- Joins a small robot's leg to the servo that turns it about a vertical axis. Datum: that axis.
- Above: the servo's two-arm plastic horn, its flat face on this part. The arms run fore and aft, with 2.2 mm holes 8 mm either side of the axis.
- The horn's own M2 centre screw, head 4 mm across and 1.6 mm high, is fitted and removed from below.
- Around: leg walls 2.7 mm thick, 12.4 mm apart across; the end walls' inner faces are 12.5 mm ahead of the axis and 12.8 mm behind it. The long walls have four 2.7 mm notches at 5.4 mm pitch, the short ones two, all centred. The rear wall must come off.
- Loads: 0.18 N·m about the axis when the leg is blocked; 0.066 N·m sideways when the robot stands on one foot.
- 1,000 a year. The leg is used indoors.

Torque is the first concern. Two M2 screws through the horn's arms, 16 mm apart, carry 0.18 N·m / 16 mm = 11.3 N each. On a 2.7 mm sheet that presses the holes by 2.1 MPa, which MDF bears easily.

The plate is laser-cut from it, 12.4 × 25 mm, with 2.6 mm fingers on all four edges: four on each long side and two on each end. The side and front fingers are glued. The rear wall only slips over its two, so it can come away.

A 4.6 mm hole on the axis lets the centre screw's head through to seat on the horn. At 1.6 mm high it lies within the sheet.

The sideways load bends the plate along its centreline, where the three holes leave 16 mm of wood. That section has 16 × 2.7² / 6 = 19.4 mm³, so the stress is 66 / 19.4 = 3.4 MPa.

CAD program (CadQuery, mm):

```python
"""Leg top."""

import cadquery as cq

T = 2.7  # thin MDF, a stock size in Korea; set to each batch of sheet, as the laser's kerf is
LEG_FINGER = T
GLUE_PLAY = 0.1  # comes off the width of each finger
M2_HOLE_D = 2.2
HIP_SCREW_AT = 8
LEG_W = 12.4
LEG_D = 25
LEG_TOP_FINGERS = 4
LEG_END_FINGERS = 2
DRIVER_HOLE_D = 4.6  # under the hip's centre screw


top = cq.Workplane("XY").rect(LEG_W, LEG_D).extrude(T)

# Rows of fingers, one sheet deep: each strip crosses the plate and makes a finger at both sides.
top = (
    top.rarray(1, 2 * LEG_FINGER, 1, LEG_TOP_FINGERS)
    .rect(LEG_W + 2 * T, LEG_FINGER - GLUE_PLAY)
    .extrude(T)
    .rarray(2 * LEG_FINGER, 1, LEG_END_FINGERS, 1)
    .rect(LEG_FINGER - GLUE_PLAY, LEG_D + 2 * T)
    .extrude(T)
)

top = (
    top.faces(">Z")
    .workplane(origin=(0, 0, T))
    .hole(DRIVER_HOLE_D)
    .pushPoints([(0, HIP_SCREW_AT), (0, -HIP_SCREW_AT)])
    .hole(M2_HOLE_D)
)

result = top
```
